Each arm of a spraying drone has leads that pass through the body's wall, and a plug must keep spray and hose water out there.

- Leads: two of 4.5 mm, one of 2.5 mm; on the front arms also a coaxial lead of 1.8 mm. They are already in place, with contacts on their ends, when the plug is fitted.
- Front holes: round, 24.3 mm at the inner end, widening to 24.6 mm over 12 mm outward. These must seal to IP65.
- Rear holes: about 24.6 mm through a 3.2 mm wall. The room behind drains, so splash protection is enough.
- Fitted by hand from inside; the leads flex as the arm is folded.
- Farm chemicals, sun and frost.
- One part for all four arms, 12,000 a year.

The hole narrows toward the inside, where the plug is pushed in, so the plug is a taper that is thickest at its inner end. It is 25.5 mm across there and about 24.7 mm at the other end, 12 mm on. In the long front seats that squeezes it by 1.2 mm at the inner end and hardly at all at the tip, which has a 1 mm chamfer to start it. In the thin rear wall it simply wedges.

EPDM stands weather and water-based chemicals, and is pressed in a mould parted at the wide end. Four holes lie 5.5 mm from the middle, each 0.2 mm smaller than its lead, with more than 3.5 mm of rubber between them and to the rim. A knife slit to each hole lets the leads in sideways, so no contact has to pass through a hole. At the rear the coaxial hole stays empty, which the draining room allows.

The model, in CadQuery:

```python
"""Lead bung."""

from math import radians, tan
import cadquery as cq

POWER_D = 4.5
SIGNAL_D = 2.5
COAX_D = 1.8
BUNG_D, BUNG_T, BUNG_PITCH, BUNG_GRIP = 25.5, 12, 5.5, 0.2


def slope(angle):
    return tan(radians(angle))


BUNG_WAYS = [(POWER_D, BUNG_PITCH, 0), (POWER_D, -BUNG_PITCH, 0), (SIGNAL_D, 0, -BUNG_PITCH), (COAX_D, 0, BUNG_PITCH)]


def make_bung():  # seals each of an arm's leads, and goes on after them; the knife slits to its holes are cut after moulding and not drawn
    bung = (
        cq.Workplane("XZ")
        .polyline([(0, 0), (BUNG_D / 2, 0), (BUNG_D / 2 - BUNG_T * slope(2), BUNG_T), (0, BUNG_T)])
        .close()
        .revolve(360, (0, 0), (0, 1))
        .faces(">Z")
        .edges()
        .chamfer(1)
    )
    for d, x, y in BUNG_WAYS:
        bung = bung.cut(cq.Workplane("XY").center(x, y).circle((d - BUNG_GRIP) / 2).extrude(BUNG_T))
    return bung


result = make_bung()
```
